Both ends of our robot's main beam are open steel tube, at a height where people see them. We want a cover that closes the end, hides the sawn edge and looks like part of the machine.

The tube measures 175 wide by 100 high outside, with 9 mm corners. Taking its end face as datum, there is one M4 thread in the middle of the underside, 7.5 mm in. On the top face a guide rail begins 25 mm in, and the cover must stay clear of it. The same cover has to fit both ends.

It carries no load beyond a knock from a hand or a ladder. The hall is warm and the air holds some oil mist. Numbers: 1,000 a year.

At 1,000 a year a simple mould is worth having, and it allows a shaped cover that pressed sheet wouldn't. ABS takes knocks and needs no paint.

The cap slips 15 mm over the tube, which leaves 10 mm to the rail, and stands 27 mm beyond the end. Walls are 3 mm throughout. At the rim there is 1.3 mm of play on each side, and the 1° draft takes up 0.26 mm of it toward the tube's end, which leaves 1.04 mm. Rolled tube may be 0.8% wider, which is 0.7 mm on each side, and paint adds about 0.1 mm, so the widest tube still has 0.24 mm to spare. A snug cap, with 0.4 mm at the rim, would leave only 0.14 mm and wouldn't go over such a tube. The price is a gap at the rim, of up to 1.9 mm on each side of the narrowest tube.

Two upright ribs inside, 60 mm either side of the middle, stop against the tube's end face, so that the cap can't twist on its one screw. They are 1.5 mm thick at the end wall, half the wall, to keep sink marks off the end face, and taper to 1.1 mm so that they leave the mould. They are drawn 0.1 mm short of the tube, for the paint on its end. The cap's top stands 5 mm off the tube.

Three sloping facets break up the end face, and the outer edges are rounded by 4 mm. All of them open toward the pull, so the mould needs no slides. The screw hole lies across the pull, and for that reason it is drilled afterwards in a jig. One M4 screw from below holds the cap.

The model, in CadQuery:

```python
"""Beam cap."""

import math
from itertools import pairwise
import cadquery as cq

RIGHT = (1, 0, 0)
LEFT = (-1, 0, 0)
M4_CLEARANCE = 4.5
WALL, DRAFT = 3, math.tan(math.radians(1))  # moulded covers
BEAM_W = 175
BEAM_H = 100
CAP_DEPTH = 42
CAP_RISE = 5
CAP_SCREW = 7.5
CAP_LAP = 15
CAP_RIB_Y, CAP_RIB_T = 60, WALL / 2  # thin enough to leave no sink marks


def faceted(facets, inset=0, radius=0):
    """The convex body behind facets (point, outward normal), each moved in by inset, with rounded edges."""
    body = cq.Workplane("XY").box(900, 900, 900)
    for point, normal in facets:
        normal = cq.Vector(normal).normalized()
        plane = cq.Plane(origin=cq.Vector(point) - normal * inset, normal=normal)
        body = body.cut(cq.Workplane(plane).rect(2000, 2000).extrude(1000))
    if radius:
        body = body.edges().fillet(radius - inset)
    return body


def wall(a, b, x=0, lean=DRAFT):
    """The facet through the edge a to b of an outline in y and z that runs anticlockwise; it leans in toward +x."""
    way = (cq.Vector(*b) - cq.Vector(*a)).normalized()
    return (x, *a), (lean, way.y, -way.x)


def walls(corners, x=0, lean=DRAFT):
    return [wall(a, b, x, lean) for a, b in pairwise(corners + corners[:1])]


def facet(a, b, c):
    """The facet through three points, looking toward +x."""
    normal = (cq.Vector(b) - cq.Vector(a)).cross(cq.Vector(c) - cq.Vector(a))
    return a, normal * math.copysign(1, normal.x)


def beam_cap_body(inset):
    """Pulled toward +x; the rim lies on x = 0, the tube's underside on z = 0."""
    side, low, high = BEAM_W / 2 + WALL + 1.3, -WALL - 0.3, BEAM_H + CAP_RISE + WALL  # 1.3 of play, for wide tube and its paint
    rim = [(-side, low), (side, low), (side, high), (-side, high)]
    chin = facet((CAP_DEPTH, -side, 2), (CAP_DEPTH, 50, 46), (CAP_DEPTH - 15, side, low))
    heel = facet((CAP_DEPTH, 52, 0), (CAP_DEPTH, 52, high), (CAP_DEPTH - 13, side, 0))
    brow = wall(rim[2], rim[3], CAP_DEPTH - 12, 1)
    return faceted([*walls(rim), ((CAP_DEPTH, 0, 0), RIGHT), ((-20, 0, 0), LEFT), chin, heel, brow], inset, 4)


def hollowed(body):
    """A moulding: body(inset) is its outside and its inside, and it is open at x = 0."""
    return body(0).cut(body(WALL)).intersect(cq.Workplane("YZ").rect(900, 900).extrude(900))


def cap_rib(y):
    """An upright rib from the end wall to the tube's end face, 0.1 short for paint; it tapers toward the tube."""
    root, lean = CAP_DEPTH - WALL, -DRAFT / 2
    rib = faceted([
        ((CAP_LAP + 0.1, 0, 0), LEFT),
        ((root, y + CAP_RIB_T / 2, 0), (lean, 1, 0)),
        ((root, y - CAP_RIB_T / 2, 0), (lean, -1, 0)),
    ])
    return beam_cap_body(WALL / 2).intersect(rib)  # so that it ends within the walls


cap = hollowed(beam_cap_body)
for y in (-CAP_RIB_Y, CAP_RIB_Y):
    cap = cap.union(cap_rib(y))
cap = cap.cut(
    cq.Workplane("XY", origin=(CAP_SCREW, 0, -WALL - 1)).circle(M4_CLEARANCE / 2).extrude(WALL + 2)
)

result = cap
```
